Coils of hair-thin wire sit just under a guitar's strings, where plectrum and fingers hit them. This piece closes a pickup from above. Datum: the centre of the baseplate's upper face; y along each row of poles.

- Inside: two bobbins, together 34.5 × 77 mm with rounded ends, tops at z 13.
- Fourteen steel poles, 5 mm diameter, in two rows at x ±8.75, 10.1 mm apart, tops at z 14.2. They must come level with the surface.
- Outside: a pocket in the body, 40 × 83 mm with 4 mm corner radii, in which the pickup is moved up and down.
- The strings' field must pass undisturbed, and no eddy currents may dull the sound.
- Sweat and plectrum scratches; dark, without lettering.
- Two for each guitar, 4,000 a year.

Metal would carry eddy currents, so the cover is plastic: ABS, moulded black so that scratches don't show another colour.

Bobbins and pocket leave a narrow band between them. With 1.2 mm walls the cover measures 37.6 × 80.4 mm outside, which leaves 1.2 mm to the pocket along x and 1.3 mm along y, enough to slide when the height is set. Inside, even at the narrow top, about 0.2 mm stays free on each side of the bobbins.

It is 14.2 mm high with a 1.2 mm roof. The roof therefore rests on the bobbins at z 13, which back it against blows, and the poles end flush with its face. Their holes are 5.3 mm, 0.15 mm clear all round.

One wall thickness throughout avoids sink marks. The sides have 0.6° of draft, and the upper edge is rounded to 1 mm for the picking hand.

The model, in FreeCAD:

```python
"""Pickup cover. z = 0 on the baseplate."""

import math

import FreeCAD as App
import Part
from FreeCAD import Vector

GAUGES = [1.5, 1.17, 0.91, 0.66, 0.43, 0.33, 0.25]
STRINGS = range(len(GAUGES))
PICKUP, PICKUP_R, COVER_WALL, COVER_H = (37.6, 80.4), 4, 1.2, 14.2
TAPER = 0.6
POLE_D = 5
POLE_PITCH = 10.1
POLE_ROW = 8.75
POLES = [(s * POLE_ROW, (3 - i) * POLE_PITCH) for s in (1, -1) for i in STRINGS]


def tapered_block(width, length, radius, height):
    """Rounded rectangle on z = 0, narrowing upwards by TAPER degrees a side."""
    inset = height * math.tan(math.radians(TAPER))
    w, l = width / 2, length / 2
    x, y = w - radius, l - radius

    across = Part.makePolygon([
        Vector(-w, -y, 0),
        Vector(w, -y, 0),
        Vector(w - inset, -y, height),
        Vector(-w + inset, -y, height),
        Vector(-w, -y, 0),
    ])
    along = Part.makePolygon([
        Vector(-x, -l, 0),
        Vector(-x, l, 0),
        Vector(-x, l - inset, height),
        Vector(-x, -l + inset, height),
        Vector(-x, -l, 0),
    ])
    body = Part.Face(across).extrude(Vector(0, 2 * y, 0))
    parts = [Part.Face(along).extrude(Vector(2 * x, 0, 0))]

    # quarter cones round the corners
    for cx, cy, angle in [(x, y, 0), (-x, y, 90), (-x, -y, 180), (x, -y, 270)]:
        centre = Vector(cx, cy, 0)
        corner = Part.makeCone(radius, radius - inset, height, centre, Vector(0, 0, 1), 90)
        corner.rotate(centre, Vector(0, 0, 1), angle)
        parts.append(corner)

    return body.multiFuse(parts).removeSplitter().Solids[0]


cavity = tapered_block(
    PICKUP[0] - 2 * COVER_WALL,
    PICKUP[1] - 2 * COVER_WALL,
    PICKUP_R - COVER_WALL,
    COVER_H - COVER_WALL,
)

cover = tapered_block(PICKUP[0], PICKUP[1], PICKUP_R, COVER_H)
top_edges = [e for e in cover.Edges if e.BoundBox.ZMin > COVER_H - 0.1]
cover = cover.makeFillet(1, top_edges).cut(cavity)

poles = [Part.makeCylinder(POLE_D / 2 + 0.15, COVER_H + 1, Vector(x, y, 0)) for x, y in POLES]

result = cover.cut(poles)
Part.show(result)
```
